- Closes a wheelchair's greased gearbox and carries the outer shaft bearings. One a year.
- Datum: axle axis, on the case's rim face; mm.
- Rim: outer hull of circles R65 at (0, 0), R57 at layshaft (60.9, −6.8), R45 at (72, 43); 10 wide.
- M4 threads: (−30, 52), (−59.8, −5.2), (−20.5, −56.4), (94.3, −46.6), (110.6, 53.4), (68.5, 82.8).
- 4 mm dowels, standing 6 proud: (−52, 30), (111.1, −20.2).
- Axle: bearing 17 × 40 × 12, then seal 20 × 35 × 7. Layshaft: bearing 10 × 26 × 8. Both bearings start at the rim face.
- Outside: the turning wheel hub is 22 out; the tyre valve passes 17.8 out, beyond radius 105.
- Axle bearing load: up to about 3.6 kN radial.

Bearing positions set the gear mesh, so I mill both bearing pockets in one piece of 6061-T6 from the same side. A casting would need the same machining, plus a pattern for a single lid.

The plate is 11 mm thick, enough for the layshaft's 8.2 mm pocket and the 1 mm relief behind it. The axle needs more depth for bearing and seal, so a 54 mm boss rises to 21 mm, 1 mm short of the hub. It leaves 7 mm of wall round the 40 mm bearing. Both bearing pockets are 0.2 mm deeper than their bearings, so the lid closes on the rim and not on the rings.

Two round dowel holes would fight each other over any error in spacing. One is therefore a 4 mm hole that locates the lid; the other is a 5 × 4.03 mm slot pointing at the first, which only stops rotation.

The M4 heads are sunk 4.5 mm. Left proud, they would use up more than half of the room to the valve.

CAD program (CadQuery, mm):

```python
"""Right gear lid."""

import math
import cadquery as cq

CLEAR = {3: 3.4, 4: 4.5, 5: 5.5, 6: 6.6, 8: 9}  # clearance holes for metric screws


def polar(r, degrees, centre=(0, 0)):
    return centre[0] + r * math.cos(math.radians(degrees)), centre[1] + r * math.sin(math.radians(degrees))


def heading(a, b):
    return math.degrees(math.atan2(b[1] - a[1], b[0] - a[0]))


def corner_angle(a, b, opposite):
    return math.degrees(math.acos((a * a + b * b - opposite * opposite) / (2 * a * b)))


PINION_TEETH, FIRST_TEETH, AXLE_TEETH = 14, 88, 84
FIRST_MODULE = 1
AXLE_MODULE = 1.25
FIRST_CENTRES = FIRST_MODULE * (PINION_TEETH + FIRST_TEETH) / 2
AXLE_CENTRES = AXLE_MODULE * (PINION_TEETH + AXLE_TEETH) / 2
MOTOR_AT = (72, 43)
LAY_AT = polar(AXLE_CENTRES, heading((0, 0), MOTOR_AT) - corner_angle(AXLE_CENTRES, math.hypot(*MOTOR_AT), FIRST_CENTRES))
GEAR_ROOM = [((0, 0), 55), (LAY_AT, 47), (MOTOR_AT, 35)]  # the room is the hull of these circles
CASE_WALL = 10
LID_T = 11
LID_BOSS_D = 54
LID_H = 21
LID_SCREWS = [polar(GEAR_ROOM[k][1] + CASE_WALL / 2, a, GEAR_ROOM[k][0]) for k, a in ((0, 120), (0, 185), (0, 250), (1, -50), (2, 15), (2, 95))]
LID_DOWELS = [polar(GEAR_ROOM[k][1] + CASE_WALL / 2, a, GEAR_ROOM[k][0]) for k, a in ((0, 150), (1, -15))]
DOWEL_D = 4
DOWEL_SLOT = (DOWEL_D + 1, DOWEL_D + 0.03)  # the first dowel locates the lid; the second only clocks it, in a slot that points at the first
LID_SINK_D, LID_SINK = 7.5, 4.5  # the screws' heads lie below the lid's face, which the tyre's valve passes
OUTER_BEARING = (17, 40, 12)
LAY_BEARING = (10, 26, 8)
LAY_RELIEF_D = 20
LAY_RELIEF = 1
LID_LIP_D = 24
LEAD_IN, END_FLOAT = 0.5, 0.2
SEAL_OD = 35
SEAL_W = 7
SEAL_GAP = 0.5


def rounds(points, d, low, high):
    """Upright rounds from low to high at each of the points."""
    return cq.Workplane("XY", origin=(0, 0, low)).pushPoints(points).circle(d / 2).extrude(high - low)


def hull_path(circles, more=0):
    """The hull of circles that follow each other anticlockwise: (start, end, centre, radius) of each arc."""
    normals = [heading(a, b) - math.degrees(math.acos((r - q) / math.dist(a, b))) for (a, r), (b, q) in zip(circles, circles[1:] + circles[:1])]
    return [(polar(r + more, normals[k - 1], at), polar(r + more, normals[k], at), at, r + more) for k, (at, r) in enumerate(circles)]


def hull(circles, more=0):
    arcs = hull_path(circles, more)
    outline = cq.Workplane("XY").moveTo(*arcs[0][0])
    for (start, end, at, r), following in zip(arcs, arcs[1:] + arcs[:1]):
        sweep = (heading(at, end) - heading(at, start)) % 360
        middle = polar(r, heading(at, start) + sweep / 2, at)
        outline = outline.threePointArc(middle, end).lineTo(*following[0])
    return outline.close()


dowel_slot = (
    cq.Workplane("XY")
    .center(*LID_DOWELS[1])
    .slot2D(*DOWEL_SLOT, angle=heading(*LID_DOWELS))
    .extrude(LID_T)
)

lid = (
    hull(GEAR_ROOM, CASE_WALL)
    .extrude(LID_T)
    .union(rounds([(0, 0)], LID_BOSS_D, 0, LID_H))
    .cut(rounds([(0, 0)], OUTER_BEARING[1], 0, OUTER_BEARING[2] + END_FLOAT))
    .cut(rounds([(0, 0)], SEAL_OD, 0, OUTER_BEARING[2] + SEAL_GAP + SEAL_W))
    .cut(rounds([(0, 0)], LID_LIP_D, 0, LID_H))
    .cut(rounds([LAY_AT], LAY_BEARING[1], 0, LAY_BEARING[2] + END_FLOAT))
    .cut(rounds([LAY_AT], LAY_RELIEF_D, 0, LAY_BEARING[2] + END_FLOAT + LAY_RELIEF))
    .cut(rounds(LID_SCREWS, CLEAR[4], 0, LID_T))
    .cut(rounds(LID_SCREWS, LID_SINK_D, LID_T - LID_SINK, LID_T))
    .cut(rounds(LID_DOWELS[:1], DOWEL_D, 0, LID_T))
    .cut(dowel_slot)
)

# lead-ins at the mouths of the bearing seats
for x, y in ((0, 0), LAY_AT):
    lid = lid.edges(cq.selectors.NearestToPointSelector((x, y, 0))).chamfer(LEAD_IN)

result = lid
```
